This member closes the front of a robot platform's upper frame and carries the front edge of the deck. One per vehicle, 12 a year.

Take x from the centre line, y forward from the front ends of the two side rails, and z up from the tops of the main beams.

- Side rails: 45 square, x = ±1,153 to ±1,198, z = 0 to 45. They butt against this member from behind.
- Main beams: 120 wide, centred at x = ±300. Their ends reach y = 14.5 and support the member from below.
- Deck: lies on top at z = 45, held by M6 screws at x = ±500 and ±1,000, y = 22.5.
- Sloping front panel: inner face at y = 49 at the top and y = 70 at z = 0.
- Side skins lie against the side rails' outer faces.
- A fitter may step on the deck's edge: 1.5 kN anywhere.

Hollow section of 45 × 45 × 6 in S235 matches the side rails, so all the tops lie in one plane under the deck. It is sawn square to 2,396 mm, which brings its ends flush with the side rails' outer faces. The side rails weld straight onto its back without mitres.

The 6 mm wall is chosen for the deck's screws. It gives an M6 one full diameter of thread, so four tapped holes in the top wall do without nuts or inserts. They are drilled in a jig to match the deck.

Strength follows easily. The longest span runs from a beam's face at 360 to a side rail's middle at 1,175. A fitter in its middle gives 1.5 × 0.815 / 4 = 0.31 kN m, about 35 MPa.

The section's rounded upper edge leaves about 7 mm to the sloping panel, the tightest place.

The part in build123d (millimetres):

```python
"""Front rail. It is drawn along Z, with Y up and X toward the rear. The origin is the middle of its length and section: x = 0, y = 22.5, z = 22.5 in the brief."""

import math
from collections import namedtuple
from build123d import *

SIDE = 1200
SKIN = 2
RAIL = 45
RAIL_WALL = 6
X, Y, Z = Vector(1, 0, 0), Vector(0, 1, 0), Vector(0, 0, 1)
PITCH = {3: 0.5, 4: 0.7, 5: 0.8, 6: 1, 8: 1.25, 10: 1.5, 12: 1.75, 14: 2, 16: 2, 20: 2.5, 24: 3}
ADD, CUT = Mode.ADD, Mode.SUBTRACT


def at(origin, normal=Z):
    """The plane through a point, square to a direction."""
    normal = Vector(normal).normalized()
    return Plane(Vector(origin), x_dir=Y if abs(normal.X) > 0.999 else X - normal * normal.X, z_dir=normal)


def outline(points):
    """A closed sketch through (u, v) corners; a third number rounds the corner, or chamfers it if negative."""
    corners, runs = [Vector(p[0], p[1]) for p in points], []
    for k, (point, corner) in enumerate(zip(points, corners)):
        size = point[2] if len(point) > 2 else 0
        back, on = (corners[k - 1] - corner).normalized(), (corners[(k + 1) % len(corners)] - corner).normalized()
        half = math.radians(back.get_angle(on)) / 2
        leg = size / math.tan(half) if size > 0 else -size
        crown = [corner + (back + on).normalized() * (size / math.sin(half) - size)] if size > 0 else []
        runs.append([corner + back * leg, *crown, corner + on * leg])
    edges = []
    for run, following in zip(runs, runs[1:] + runs[:1]):
        if (run[0] - run[-1]).length > 1e-6:
            edges.append(Edge.make_three_point_arc(*run) if len(run) == 3 else Edge.make_line(*run))
        if (run[-1] - following[0]).length > 1e-6:
            edges.append(Edge.make_line(run[-1], following[0]))
    return Face(Wire(edges))


def oblong(u0, u1, v0, v1, r=0):
    return outline([(u0, v0, r), (u1, v0, r), (u1, v1, r), (u0, v1, r)])


def slab(sketch, start, end, plane=Plane.XY, mode=ADD):
    """Extrudes a sketch between two heights above a plane."""
    extrude(plane.offset(start) * sketch, amount=end - start, dir=plane.z_dir, mode=mode)


def both(value):
    return -value, value


Cut = namedtuple("Cut", "kind points out d depth lead", defaults=[0])


def tapped(points, out, m, depth, through=False):
    return Cut("tap through" if through else "tap", [Vector(p) for p in points], out, m, depth)


def cutter(cut):
    r, deep = cut.d / 2, -cut.depth
    profile = [(0, 0), (r + cut.lead, 0), *([(r, -cut.lead)] if cut.lead else []), (r, deep)]
    if cut.kind == "tap":
        core, deep = r - PITCH[cut.d] / 2, deep - 2 * PITCH[cut.d]
        profile += [(core, -cut.depth), (core, deep)]
    if cut.kind == "ream":
        core, deep = r - 0.2, deep - 2
        profile += [(core, -cut.depth), (core, deep)]
    return Solid.revolve(Plane.XZ * outline(profile + [(0, deep)]), 360, Axis.Z)


def machine(cuts):
    """Takes the cuts out of the part in hand."""
    for cut in cuts:
        tool = cutter(cut)
        add([tool.moved(at(point, cut.out).location) for point in cut.points], mode=CUT)


def box_tube(w, h, wall, start, end, cuts=()):
    """Hollow section along Z."""
    with BuildPart() as piece:
        slab(oblong(*both(w / 2), *both(h / 2), 2 * wall), start, end)
        slab(oblong(*both(w / 2 - wall), *both(h / 2 - wall), wall), start, end, mode=CUT)
        machine(cuts)
    return piece.part


DECK_SCREW_X = (-1000, -500, 500, 1000)


def rail_taps(along, out, depth=RAIL / 2):
    """M6 holes in one wall of a rail that lies along Z."""
    return tapped([out * depth + Z * z for z in along], out, 6, RAIL_WALL, through=True)


FRONT_RAIL_CUTS = [rail_taps(DECK_SCREW_X, Y)]

result = box_tube(RAIL, RAIL, RAIL_WALL, *both(SIDE - SKIN), FRONT_RAIL_CUTS)
```
